A rubber lip seal, 6 mm across and 2 mm high, wipes a 1.6 mm needle on top of a steel washing block. Its recess is 5.8 mm across and 1.8 mm deep, and this part must press it flush and keep it there while the needle slides up and down through it. The block's top is 24 x 16 mm, with M3 threads 6 mm deep at 8 mm either side of the needle. When the needle is right down, its holder stops 8 mm above the block, and screw heads 2.4 mm high must fit below it too. A second block, with the same seal and plate, slides up and down a fixed 1.6 mm probe; when it is right up, the probe's nut, 7 mm across flats, is 5 mm above it. Diluent and blood wet the area. Two in each machine make 2,000 a year.

All it has to do is hold a 6 mm ring down by 0.2 mm, so a flat plate is enough. I cut it by laser from 1.5 mm stainless 304, which stands the diluent, and tumble it so that no burr touches seal or glove.

The middle hole is 3 mm. That leaves 0.7 mm round the needle, so the plate never scrapes it, and still covers a ring 1.4 mm wide on the seal. Two 3.4 mm holes take the M3 screws.

Plate and screw heads together are 3.9 mm high, about half the room under the holder, and 1.1 mm less than the room under the probe's nut. The outline is 24 x 14 mm, 1 mm inside the block's front and rear faces, with corners of 2 mm. From each screw's centre to the end there are 4 mm, so a 5.6 mm head rests fully on the plate.

CAD program (build123d, mm):

```python
"""Wiper plate."""

from functools import cache
from build123d import *

RIGHT = (1, 0, 0)
BACK = (0, 1, 0)
UP = (0, 0, 1)
DOWN = (0, 0, -1)
CUT = Mode.SUBTRACT
M3_CLEAR = 3.4
PANEL = 1.5
WASH_SIZE = (24, 16, 20)
WASH_HOLES = 8


def at(point=(0, 0, 0), z=UP, x=None):
    """A place: its origin, where its z axis points and where its x axis points."""
    return Location(Plane(origin=point, z_dir=z, x_dir=x or (BACK if abs(Vector(z).X) > 0.9 else RIGHT)))


def outline(plane, corners):
    """A sketch through corners (u, v), or (u, v, radius) where they are round."""
    with BuildSketch(plane) as sketch:
        area = sum(a[0] * b[1] - b[0] * a[1] for a, b in zip(corners, [*corners[1:], corners[0]]))
        Polygon(*[c[:2] for c in (corners if area > 0 else corners[::-1])], align=None)
        for u, v, radius in (c for c in corners if len(c) > 2 and c[2]):
            fillet(sketch.vertices().sort_by_distance((u, v, 0))[0], radius)
    return sketch.sketch


def prism(axis, lo, hi, corners, mode=Mode.ADD):
    """Extrudes corners from lo to hi along axis; they are given in the other two coordinates."""
    plane, way = {"x": (Plane.YZ.offset(lo), RIGHT), "y": (Plane.XZ.offset(-lo), BACK), "z": (Plane.XY.offset(lo), UP)}[axis]
    extrude(outline(plane, corners), amount=hi - lo, dir=way, mode=mode)


def rect(u0, u1, v0, v1, radius=0):
    return [(u0, v0, radius), (u1, v0, radius), (u1, v1, radius), (u0, v1, radius)]


def holes(d, points, face, depth):
    """Holes from points on a face that looks that way."""
    with Locations(*[at(p, face) for p in points]):
        Cylinder(d / 2, depth, align=(Align.CENTER, Align.CENTER, Align.MAX), mode=CUT)


def on_z(z, points):
    return [(x, y, z) for x, y in points]


def grid(us, vs):
    return [(u, v) for u in us for v in vs]


def about(centre, reach):
    return (centre - reach, centre + reach)


WIPER_SCREWS = grid(about(0, WASH_HOLES), [0])


@cache
def make_wiper_plate():
    wide, deep, _ = WASH_SIZE
    with BuildPart() as plate:
        prism("z", 0, PANEL, rect(*about(0, wide / 2), *about(0, deep / 2 - 1), 2))
        holes(3, [(0, 0, 0)], DOWN, PANEL)
        holes(M3_CLEAR, on_z(0, WIPER_SCREWS), DOWN, PANEL)
    return plate.part


result = make_wiper_plate()
```
